- Fixed axle for an idler gear that links two shafts of a small cutter.
- Datum: outer face of a 2 mm steel frame plate, which has a 4.1 mm hole on the axle's line. Its inner face is free round the hole.
- Gear: acetal, 10 mm wide, 7.1 mm bore, with a hub 12.6 mm across. It turns at 40 rpm.
- The two mating gears lie from 4.1 to 14.1 mm outside the datum.
- Worst load: both tooth forces together, at most 142 N across the axle at the gear's middle.
- The gear has to be fitted from outside, after the frame is closed.
- Room outward: 28 mm.
- Quantity: 4,000 a year.

The plate is only 2 mm thick and can't hold a cantilevered pin by itself. The post is therefore a sleeve with a broad foot: an M4 screw through its 4.1 mm bore clamps it to the plate, against a nut inside.

The foot is 12 mm across and 4.2 mm high, so it also spaces the gear out to the plane of its mates. Above it the post is 6.9 mm across, with 0.2 mm of play in the gear's bore. It is 14.6 mm long in all, which leaves the 10 mm gear 0.4 mm of end play under a washer.

At the foot the sleeve sees 142 x 5.2 = 740 N mm. With a section modulus of 28 mm³ that is 26 MPa, little for steel.

It is turned from free-cutting steel in one set-up, since the profile has no cross holes or flats.

CAD program (FreeCAD, mm):

```python
"""Idler post."""

import FreeCAD as App
import Part
from FreeCAD import Vector

POST_D, POST_BORE, POST_FLANGE, POST_L = 6.9, 4.1, (12, 4.2), 14.6

(flange, high), r = POST_FLANGE, POST_D / 2

# A profile of (radius, z) revolved about Z.
profile = [
    (POST_BORE / 2, 0),
    (flange / 2, 0),
    (flange / 2, high),
    (r, high),
    (r, POST_L - 0.2),
    (r - 0.2, POST_L),
    (POST_BORE / 2, POST_L),
]
wire = Part.makePolygon([Vector(x, 0, z) for x, z in profile + profile[:1]])
result = Part.Face(wire).revolve(Vector(0, 0, 0), Vector(0, 0, 1), 360)

Part.show(result)
```
